A 400 W servo motor's shaft carries rotor, brake hub and encoder; its output end is 14 h6 and reaches 30 mm, with a 5 x 5 x 20 key and an M5 thread 12 mm deep. Measured rearward from the mounting face, it takes a 15 mm bearing at 2 to 11, a rotor core with a 17 mm bore at 12 to 66, a brake hub with a 15 mm bore at 74.7 to 81.7, a 12 mm bearing at 103.5 to 111.5, and then an encoder hub with an 8 mm bore and an M3 screw; it runs through a 15.2 mm hole between 82 and 102, and a customer's hub must stop before the 3 mm high pilot. It bears 245 N radially at the middle of the output end, 88 N axially and 4.5 N·m, and we need 30,000 a year.

Everything but the front bearing and the key goes on from the rear, so the diameters fall that way: 20 mm collar, 17, 16.5, 15, 14, 12 and 8. The collar, only 1 mm long, stops the front bearing on one side and the rotor on the other.

The worst bending is at the front bearing: 245 × 21.5 = 5270 N·mm, or 16 MPa at 15 mm. C45 bar is ample without hardening.

Core and brake hub sit on knurls 0.04 mm over their bores, which grip without a second key. The bearing journals, the output end and the encoder's stub are ground between centres. The countersinks at both ends are 60° to suit this; in a 90° one at the output end, a 60° centre would ride on the edge of the M5 thread. There the countersink is 7 mm wide, so the centre bears on a cone 1.7 mm deep in front of the thread. The stub is 8.01 mm, a light press.

The step from 14 to 15 mm is square and lies 4.5 mm before the mounting face, so a hub stops 1.5 mm clear of the pilot. The keyway is 3 mm deep and leaves 1.5 mm over the M5 thread.

CAD program (CadQuery, mm):

```python
"""Shaft."""

import math

import cadquery as cq

LEAD_IN = 0.3
FRONT_BEARING, REAR_BEARING = (15, 32, 9, 20.4), (12, 28, 8, 17.1)
JOURNAL_FIT = 0.005
FRONT_BEARING_AT = 2
REAR_BEARING_AT = 103.5
REAR_FACE = REAR_BEARING_AT + REAR_BEARING[2]
SHEET, SHEETS, STACK_AT = 0.5, 100, 14
STACK = SHEET * SHEETS
STACK_END = STACK_AT + STACK
SHAFT_D, SHAFT_REACH, SHAFT_CHAMFER, STEP_AT, STEP_EDGE = 14, 30, 0.6, -4.5, 0.1
END_TAP, END_DRILL, END_SINK = 12, 15, 7
KEY_L = 20
KEYWAY_W = 4.97
KEYWAY_DEPTH = 3
KEY_AT = -17
COLLAR_D, CORE_SEAT_D, NECK_D, HUB_SEAT_D, TAIL_D, STUB_D, SHAFT_END = 20, 17, 16.5, 15, 14, 8, 116
KNURL_FIT, STUB_FIT = 0.04, 0.01  # the seats of the core and the brake hub are knurled; the encoder's hub is a light press
STUB_TAP, STUB_DRILL, STUB_SINK = 7.5, 9.5, 4
BALANCE_T = 2
HUB_AT = 74.7
HUB_L = 7


def shaft_steps():
    """Diameter and rear end of each step from the front."""
    return [(SHAFT_D - 0.005, STEP_AT), (FRONT_BEARING[0] + JOURNAL_FIT, FRONT_BEARING_AT + FRONT_BEARING[2]), (COLLAR_D, STACK_AT - BALANCE_T),
            (CORE_SEAT_D + KNURL_FIT, STACK_END + BALANCE_T + LEAD_IN), (NECK_D, HUB_AT), (HUB_SEAT_D + KNURL_FIT, HUB_AT + HUB_L),
            (TAIL_D, REAR_BEARING_AT), (REAR_BEARING[0] + JOURNAL_FIT, REAR_FACE - 0.3), (STUB_D + STUB_FIT, SHAFT_END)]


def shaft_outline():
    """(radius, z) along the shaft, with a lead-in at every step."""
    steps = [(d / 2, z) for d, z in shaft_steps()]
    points = [(steps[0][0] - SHAFT_CHAMFER, -SHAFT_REACH), (steps[0][0], SHAFT_CHAMFER - SHAFT_REACH)]
    for (r, z), (next_r, _) in zip(steps, steps[1:] + [(0, 0)]):
        edge = STEP_EDGE if z == STEP_AT else LEAD_IN if abs(r - next_r) > 2 * LEAD_IN else abs(r - next_r)  # other small steps are all chamfer
        points += [(r, z), (next_r - edge, z), (next_r, z + edge)] if next_r > r else [(r, z - edge), (r - edge, z), (next_r, z)]
    return [point for point, after in zip(points, points[1:]) if math.dist(point, after) > 1e-6]


keyway = (
    cq.Workplane("YZ", origin=(SHAFT_D / 2 - KEYWAY_DEPTH, 0, KEY_AT))
    .slot2D(KEY_L, KEYWAY_W, 90)
    .extrude(KEYWAY_DEPTH)
)

shaft = (
    cq.Workplane("XZ")
    .polyline([(0, -SHAFT_REACH), *shaft_outline(), (0, SHAFT_END)])
    .close()
    .revolve(360, (0, 0), (0, 1))
    .cut(keyway)
    .faces("<Z").workplane()
    .cskHole(5, END_SINK, 60, END_TAP)  # 60 degrees at both ends, for the grinder's centres
    .faces("<Z").workplane()
    .hole(4.2, END_DRILL)
    .faces(">Z").workplane()
    .cskHole(3, STUB_SINK, 60, STUB_TAP)
    .faces(">Z").workplane()
    .hole(2.5, STUB_DRILL)
)

result = shaft
```
